- Connects the tail of a camera jib's upper tube to the shaft that swings the arm.
- Datum: where the shaft's axis crosses the tube's centreline at right angles.
- Tube: 32 mm square, milled to 31.4 mm between top and bottom at its end. It ends 18 mm before the axis. M4 threads in top and bottom, 25 and 41 mm before the axis.
- Shaft: 16.97 mm, comes from the housing side and ends 9 mm past the centreline. A 6 mm cross hole with an M5 thread beyond it, 4 mm to the housing side of the centreline, faces away from the tube. It takes a shoulder screw 6 x 10 with a 10 mm head, seated 13.5 mm from the axis.
- The housing's face is 24 mm from the centreline.
- Torque: 16 N m in use, 24 N m peak, both ways, without play.
- 1,000 a year. Light weight matters.

Torque that reverses without play needs close seats on both neighbours. I mill the block from 6061-T6 and anodise it black.

The socket takes 32 mm of tube. Only its height is close, 31.48 mm on the tube's milled 31.4; the sides and corners have clearance, so the raw extrusion faces don't matter. Four countersunk M4 screws, two above and two below, hold it.

The 17 mm bore is blind and goes 1 mm deeper than the shaft. The shoulder screw crosses 5 mm of wall before it enters the shaft. At 24 N m it shears with 24,000 / 8.5 = 2.8 kN, which presses the wall with 2,800 / (6 x 5) = 93 MPa.

Six 8 mm holes round the bore remove mass and leave walls of about 1.7 mm. None lies toward the screw or the tube, where the torque enters and leaves. Between the two it has to pass round the bore, where the holes are; the solid 9 mm behind them would carry it alone, bent with 24,000 / (9 x 40² / 6) = 10 MPa. The block ends 2 mm short of the housing.

The part in CadQuery (millimetres):

```python
"""Upper block."""

import math
import cadquery as cq

TAIL_X = 450
CLEAR = {3: 3.4, 4: 4.5, 5: 5.5, 6: 6.6, 8: 9}
COUNTERSINK = {3: 6.8, 4: 9, 5: 11.3}
TAIL_BEARING = (17, 26, 5, 19.9)  # 6803
TUBE = 32
TUBE_R = 3.5
TUBE_X1 = 432
TUBE_SEAT = 31.4
SEAT_FIT = 0.08
BLOCK, BLOCK_X0, BLOCK_Y0, BLOCK_Y1, BLOCK_EDGE, BLOCK_SCREW_XS = 40, 400, -20, 22, 1.5, (409, 425)
SOCKET, SOCKET_R = TUBE + 0.5, TUBE_R
OUTPUT_Y0 = -9
CROSS_Y = 4
CROSS_SEAT = 13.5
CROSS_D = 6
UPPER_CORES = (14.2, 8)
CORE_DEPTH = 33
CORE_ANGLES = (45, 135, 225, 270, 315)


def polar(r, angle):
    return r * math.cos(math.radians(angle)), r * math.sin(math.radians(angle))


def block_body():
    """Around its tail pivot."""
    x0, x1 = BLOCK_X0 - TAIL_X, TUBE_X1 - TAIL_X
    block = (
        cq.Workplane("XZ", origin=(0, BLOCK_Y0, 0))
        .moveTo(x0, -BLOCK / 2)
        .lineTo(0, -BLOCK / 2)
        .threePointArc((BLOCK / 2, 0), (0, BLOCK / 2))
        .lineTo(x0, BLOCK / 2)
        .close()
        .extrude(BLOCK_Y0 - BLOCK_Y1)
        .edges("|Y and <X")
        .chamfer(BLOCK_EDGE)
        .faces("<Y")
        .edges()
        .chamfer(BLOCK_EDGE)
    )

    # fits the tube's seats, and clears its sides and corners
    mouth = cq.Workplane("YZ", origin=(x0, 0, 0))
    seats = mouth.rect(SOCKET, TUBE_SEAT + SEAT_FIT).extrude(x1 - x0).edges("|X").fillet(SOCKET_R)
    corners = (
        cq.Workplane("YZ", origin=(x0, 0, 0))
        .rarray(SOCKET - 2 * SOCKET_R, SOCKET - 2 * SOCKET_R, 2, 2)
        .circle(SOCKET_R)
        .extrude(x1 - x0)
    )
    block = block.cut(seats).cut(corners)

    for s in (-1, 1):
        block = (
            block.copyWorkplane(cq.Workplane(cq.Plane((0, 0, s * BLOCK / 2), (1, 0, 0), (0, 0, s))))
            .pushPoints([(x - TAIL_X, 0) for x in BLOCK_SCREW_XS])
            .cskHole(CLEAR[4], COUNTERSINK[4], 90, depth=BLOCK / 2)
        )
    return block


top = cq.Workplane("ZX", origin=(0, BLOCK_Y1, 0))
block = (
    block_body()
    .copyWorkplane(top)
    .cskHole(TAIL_BEARING[0], TAIL_BEARING[0] + 2 * 0.5, 90, depth=BLOCK_Y1 - OUTPUT_Y0 + 1)
    # a shoulder screw pins the output shaft without play
    .copyWorkplane(cq.Workplane("YZ", origin=(BLOCK / 2, CROSS_Y, 0)))
    .cboreHole(CROSS_D, 11, BLOCK / 2 - CROSS_SEAT, depth=BLOCK / 2)
    .copyWorkplane(top)
    .pushPoints([(v, u) for u, v in (polar(UPPER_CORES[0], a) for a in (*CORE_ANGLES, 90))])
    .hole(UPPER_CORES[1], CORE_DEPTH)
)

result = block
```
